Please design the top of the rover's body. It carries the electronics and the head. Datum: its centre, x left, y rear.

- Sides: 3 mm thick, outer faces at x ±32.5, each with a 24 mm tab rising 3 mm at y 0. M3 screws go down into them at x ±31, y ±43.
- End walls: 3 mm thick at y ±51.5, with 10 mm tabs at x ±14.
- Head servo at (0, -36): its 24 x 16 base drops through, its 40 mm ears rest on top, and only the deck holds it. Its 7.9 x 2.7 plug must pass down close behind it, on the left.
- Controller posts: M2 at (±20, 24) and (0, -14).
- Board below: M3 at (±22, -6) and (±22, 32).
- Levelling bar: M3 pivot at (0, 44), pushed fore and aft by up to 32 N, 10.6 mm above the deck.

Rockers swing beyond x ±35.6. Indoors, 2,000 a year.

Everything here is a hole or a notch in one plane, so the deck is a laser-cut sheet of 3 mm MDF, 65 x 112 mm. That covers both sides and runs 3 mm past the end walls.

The side tabs come up flush in edge notches 24.3 mm long, and the wall tabs in slots of 10.3 x 3.3 mm. The 0.3 mm of play lets all six joints go together by hand. The four deck screws sit in open-ended slots, because their axes are only 1.5 mm from the edge and a closed hole would leave no board outside it.

The servo window is 24 x 16.3 mm. Four nibs on each short end stand 0.1 mm in and crush against the base, which holds the servo without screws. The plug gets a rounded 11 x 5 mm slot at (20, -23.5).

At the bar's pivot, 32 x 10.6 = 340 N mm bends the deck. A 30 mm strip, less the hole, takes it at 340 / 40 = 8.5 N/mm².

The model, in CadQuery:

```python
"""Deck."""

import cadquery as cq

THICK = 3
M3_HOLE, M2_HOLE = 3.2, 2.2
SLOT_PLAY = 0.3
NIB, NIB_R = 0.1, 0.6  # crush ribs in MDF stand this far into each side of what is pressed in
SERVO_W = 16
CASE_L = 24
BODY_X = 32.5
BODY_Y = 56
WALL_Y = 51.5
WALL_TAB = 10
WALL_TOP_X = 14
SIDE_TAB = 24
DECK_SCREW_Y = 43
BAR_Y = 44
HEAD_SERVO_Y = -36
LEAD_SLOT_AT, LEAD_SLOT = (20, -23.5), (11, 5)  # passes the head servo's 7.9 x 2.7 plug
MAST_POSTS = ((-20, 24), (20, 24), (0, -14))
DRIVER_SCREWS = [(x, y) for x in (-22, 22) for y in (-6, 32)]


def nibbed_slot(length, width, nibs, play=SLOT_PLAY):
    """A slot that grips between its two ends."""
    ribs = (
        cq.Workplane("XY")
        .rarray(length + 2 * (NIB_R - NIB), width / nibs, 2, nibs)
        .circle(NIB_R)
        .extrude(THICK)
    )
    return cq.Workplane("XY").rect(length, width + play).extrude(THICK).cut(ribs)


def rounded_plate(length, width):
    return (
        cq.Workplane("XY")
        .box(length, width, THICK, centered=(True, True, False))
        .edges("|Z")
        .fillet(1)
    )


window = nibbed_slot(CASE_L, SERVO_W, 4)
lead_slot = rounded_plate(*LEAD_SLOT)

result = (
    rounded_plate(2 * BODY_X, 2 * BODY_Y)
    .rarray(2 * BODY_X, 1, 2, 1)  # for the sides' tabs
    .rect(2 * THICK, SIDE_TAB + SLOT_PLAY)
    .cutBlind(THICK)
    .rarray(2 * BODY_X, 2 * DECK_SCREW_Y, 2, 2)
    .slot2D(THICK + M3_HOLE, M3_HOLE)
    .cutBlind(THICK)
    .rarray(2 * WALL_TOP_X, 2 * WALL_Y, 2, 2)
    .rect(WALL_TAB + SLOT_PLAY, THICK + SLOT_PLAY)
    .cutBlind(THICK)
    .cut(window.translate((0, HEAD_SERVO_Y, 0)))  # grips the servo's base
    .pushPoints([(0, BAR_Y), *DRIVER_SCREWS])
    .circle(M3_HOLE / 2)
    .cutBlind(THICK)
    .pushPoints(MAST_POSTS)
    .circle(M2_HOLE / 2)
    .cutBlind(THICK)
    .cut(lead_slot.translate((*LEAD_SLOT_AT, 0)))
)
```
